- Foot of a 25 kg drone: it closes the end of a skid tube, and is all that touches the ground.
- Datum: end face of the tube, on its level axis.
- Tube: 18 mm outside, 0.8 mm wall.
- A fitting on the tube begins 84 mm from the end and reaches 12 mm below the axis; it must stay off the ground while the drone stands.
- Landing at 3 g on one skid puts 370 N on each cap, across the tube.
- It must not come off when dragged through grass, yet be replaceable by hand.
- Mud, sun, pesticides, stones.
- 800 a year.

The cap has to give under 370 N, and hold the tube's fitting clear once the drone stands. EPDM suits the weather and the spray, and a simple press mould makes it in one piece.

It is 35 mm across, so before the rubber gives, the tube's axis is 17.5 mm up and the fitting clears flat ground by 5.5 mm. Standing, each cap bears 61 N, which sinks it by very roughly 2 mm in rubber of 60 Shore A and leaves about 3.5 mm. The bore is 17.2 mm on an 18 mm tube. That stretch over 27 mm of length holds the cap without glue, and a flared mouth starts it on the tube.

Nine blind cells, 5 mm across and 26 mm deep, surround the bore. They let the wall fold a little on landing where solid rubber would be stiff. They open toward the middle of the skid, so the end that meets mud is closed by a floor, 4.5 mm thick in its shallow recess. Edges are rounded 4 mm to slide over stubble. How far it sinks at 3 g needs a drop test.

CAD program (FreeCAD, mm):

```python
"""Skid cap. z runs along the tube's axis from the cap's outer face toward the middle of the skid; the tube's end face sits at z = 6."""

import math
import FreeCAD as App
import Part
from FreeCAD import Vector


def circle_points(radius, angles):
    return [(radius * math.cos(math.radians(a)), radius * math.sin(math.radians(a))) for a in angles]


GEAR_D = 18
SKID_CAP_D, SKID_CAP_L, SKID_CAP_FLOOR, SKID_CAP_EDGE, SKID_CAP_BORE = 35, 34, 6, 4, 17.2
SKID_CAP_CELLS, SKID_CAP_CELL = circle_points(12.8, range(0, 360, 40)), (5, 26)  # open toward the middle of the skid, they soften a landing

cap = Part.makeCylinder(SKID_CAP_D / 2, SKID_CAP_L)
cap = cap.makeFillet(SKID_CAP_EDGE, [e for e in cap.Edges if isinstance(e.Curve, Part.Circle)])

bore = Part.makeCylinder(SKID_CAP_BORE / 2, SKID_CAP_L - 1 - SKID_CAP_FLOOR, Vector(0, 0, SKID_CAP_FLOOR))
bore = bore.fuse(Part.makeCone(SKID_CAP_BORE / 2, (GEAR_D + 1.6) / 2, 1, Vector(0, 0, SKID_CAP_L - 1)))
cap = cap.cut(bore)
cap = cap.cut(Part.makeCone(16 / 2, 13 / 2, 1.5))

for x, y in SKID_CAP_CELLS:
    cap = cap.cut(Part.makeCylinder(SKID_CAP_CELL[0] / 2, SKID_CAP_CELL[1], Vector(x, y, SKID_CAP_L - SKID_CAP_CELL[1])))

result = cap
Part.show(result)
```
